A drone's front left rotor arm folds 116° aft on this bracket. The datum is the centre of a 25 mm cable hole in the frame's upright outer face; x is outboard, y aft, z up. The frame offers four M6 bolts at y ±15, z ±16, and two 10 mm pin holes at y ±28.

The hinge is a 12 mm shoulder bolt through (50, -12, -7), its top leaning 8.6° aft and 2.9° inboard. Spread, the arm points 30° forward and 6.8° up, its centre line 12 mm forward of the hinge axis. Its root is 66 mm high with a 2 mm washer at each end, and its forward side, 34 mm from the centre line, needs a stop. A latch link, also 66 mm high, turns on a 6 mm pin parallel to the hinge, 42 mm out along the arm and 62 mm forward of the bolt. It pulls outward with 3 kN.

The rotors lift 370 N, 760 mm from the hinge, 700 mm outboard and 400 mm forward of the datum. It works outdoors and wet; 20,000 a year.

Compound angles, a fork, a stop and two pin ears in one piece suit a die casting in A380, with only the working faces machined.

Lift puts 370 × 0.76 = 280 N m on the hinge. The fork's cheeks are 77 mm apart at their middles, so each takes 3.7 kN; with the link's pull and the stop's push the worse one takes 5.5 kN. Milled to 6.35 mm round the bolt, it sees about 72 MPa. The milled lands stand 70.3 mm apart, which leaves 0.3 mm over the root and its washers.

On the pad, the couple that peels it is 370 × 0.7 = 259 N m. Over bolts 32 mm apart that is about 4 kN per bolt, and the pad is 8 mm thick, blended by 1.5 mm into the stop wall and into the lower cheek, which the lift pulls. Its corner with the upper cheek, which the lift presses, stays sharp. The twist, 370 × 0.4 = 148 N m, puts 2.6 kN on each pin, so the bolts need not locate anything.

A 6 mm wall joins the cheeks on the forward side and stops the arm. The link's ears grow from its edge. The fork opens the other way, with 1° of draft, so the arm can swing aft and the die can draw.

The model, in CadQuery:

```python
"""Front left hinge seat.

Drawn in the spread arm's frame, not from the datum: x out along the arm, z up the hinge axis,
the origin on the arm's centre line, 12 mm forward of the hinge axis.
SIDE_OUT, CROSS and ARM are in the drone's coordinates, where the datum is (176, -293, 504).
"""

from math import radians, tan
import cadquery as cq

SIDES = (1, -1)
CLEAR = {6: 6.6}  # clearance holes
SIDE_OUT = 176
CROSS = (-293, 504)  # y, z
PORTS = [(y, z) for y in (-15, 15) for z in (-16, 16)]  # the frame's four M6 bolts, from the middle of its cable hole
CABLE_HOLE = 25
DOWEL_D = 10
DOWEL_Y = 28
ARM = dict(hinge=(226, -305, 497), sweep=-30, rise=6.8, lean=6)
HINGE_OFF = 12
HINGE_D = 12
BOLT_SEAT = 41.5
BOLT_PAD = 12
ROOT_HALF = 33
ROOT_SIDE = 34
FORK_IN, FORK_OUT, FORK_REACH, STOP_T, STOP_END = 35.15, 39.5, 33, 6, 52
PAD_T, PAD_BLEND = 8, 1.5  # the seat's bolted pad bears the arm's 280 N m at full thrust
FORK_SLOT, FORK_FLOOR, FORK_CUTTER, CHEEK = 54, -8, 14, 2  # the milled lands of the fork, and what its cheeks add to FORK_OUT at the stop wall
LINK_PIN = (42, -50)
PIN_D = 6


def drilled(at, along, d, depth):
    """What a hole drilled to depth at its tip takes away."""
    r = d / 2
    drill = (
        cq.Workplane("XZ")
        .polyline([(0, -0.6), (r, -0.6), (r, depth - 0.6 * r), (0, depth)])
        .close()
        .revolve(360, (0, 0), (0, 1))
    )
    return drill.val().moved(cq.Location(cq.Plane(origin=at, normal=along)))


def arm_frame():
    """x along the arm, z up the hinge axis, the origin on the tube's centre line."""
    o = (0, 0, 0)
    return (
        cq.Location(ARM["hinge"])
        * cq.Location(o, (0, 0, 1), ARM["sweep"])
        * cq.Location(o, (0, 1, 0), -ARM["rise"])
        * cq.Location(o, (1, 0, 0), -ARM["lean"])
        * cq.Location((0, -HINGE_OFF, 0))
    )


def seat_pad():
    """The frame's outer face in the arm's frame, with the drone's y and z as its x and y."""
    face = cq.Plane(origin=(SIDE_OUT, *CROSS), xDir=(0, 1, 0), normal=(1, 0, 0))
    return cq.Plane(arm_frame().inverse * cq.Location(face))


def outboard(pad, lift=0):
    """All that lies outboard of the pad's plane, or of a plane lifted from it."""
    return cq.Workplane(pad).workplane(offset=lift).rect(600, 600).extrude(400)


STOP_Y = -ROOT_SIDE - STOP_T


def fork_wedge(half, y, slope):
    """All between two faces that each stand half from the middle at y and lean by the slope."""
    far = half + (60 - y) * tan(radians(slope))
    return (
        cq.Workplane("YZ", origin=(-150, 0, 0))
        .polyline([(y, -half), (60, -far), (60, far), (y, half)])
        .close()
        .extrude(300)
    )


def seat_casting(pad):
    plan = [(-110, STOP_Y), (STOP_END, STOP_Y), (STOP_END, STOP_Y + 2.5), (STOP_END - 0.5, -24), (16, FORK_REACH), (-110, FORK_REACH)]
    gap = (
        fork_wedge(ROOT_HALF + 0.5, -ROOT_SIDE, 1)
        .intersect(outboard(pad, PAD_T))
        .faces(cq.selectors.DirectionMinMaxSelector(pad.zDir, False))
        .edges("<Y or <Z")
        .fillet(PAD_BLEND)  # to the stop wall and the lower cheek
    )
    x, y = LINK_PIN
    ear = (
        cq.Workplane("XY", origin=(0, 0, -50))
        .polyline([(x - 24, STOP_Y), (x - 6, y - 9.5), (x + 9, y - 9.5), (STOP_END, STOP_Y)])
        .close()
        .extrude(100)
    )
    part = (
        cq.Workplane("XY", origin=(0, 0, -50))
        .polyline(plan)
        .close()
        .extrude(100)
        .intersect(fork_wedge(FORK_OUT + CHEEK, STOP_Y, -1))
        .intersect(outboard(pad))
        .cut(gap)
    )
    ear_in, ear_out = ROOT_HALF + 0.4, FORK_OUT + 1.2
    boss_in, boss_out = FORK_IN + 2, BOLT_SEAT + 1
    for up in SIDES:
        lug = (
            cq.Workplane("XZ", origin=(0, STOP_Y, 0))
            .moveTo(30, up * (ear_in + ear_out) / 2)
            .rect(60, ear_out - ear_in)
            .extrude(25, taper=1)
            .intersect(ear)
        )
        boss = (
            cq.Workplane("ZX", origin=(0, STOP_Y, 0))
            .moveTo(up * (boss_in + boss_out) / 2, 0)
            .rect(boss_out - boss_in, 2 * BOLT_PAD)
            .extrude(HINGE_OFF + BOLT_PAD + 1 - STOP_Y, taper=0.6)
        )
        part = part.union(lug).union(boss)
    return part


def fork_land(z, height):
    """A milled land, for the shims, the bolt's head or its nut."""
    return (
        cq.Workplane("XZ", origin=(0, FORK_FLOOR, z))
        .rect(FORK_SLOT, height)
        .extrude(-60)
        .edges("|Y")
        .fillet(FORK_CUTTER / 2)
    )


pad = seat_pad()
part = seat_casting(pad).cut(fork_land(0, 2 * FORK_IN))
part = part.cut(drilled((0, HINGE_OFF, BOLT_SEAT), (0, 0, -1), HINGE_D, 2 * BOLT_SEAT + 6))
for up in SIDES:
    land = 1.5 * FORK_CUTTER
    part = part.cut(fork_land(up * (BOLT_SEAT + land / 2), land))
    part = part.cut(drilled((*LINK_PIN, up * (FORK_OUT + 1.2)), (0, 0, -up), PIN_D + 0.1, 12))
    part = part.cut(drilled(pad.toWorldCoords((up * DOWEL_Y, 0, 0)), pad.zDir, DOWEL_D, PAD_T + 3.5))
part = part.cut(drilled(pad.origin, pad.zDir, CABLE_HOLE, PAD_T + 8))
for y, z in PORTS:
    part = part.cut(drilled(pad.toWorldCoords((y, z, 0)), pad.zDir, CLEAR[6], PAD_T + 3))

result = part
```
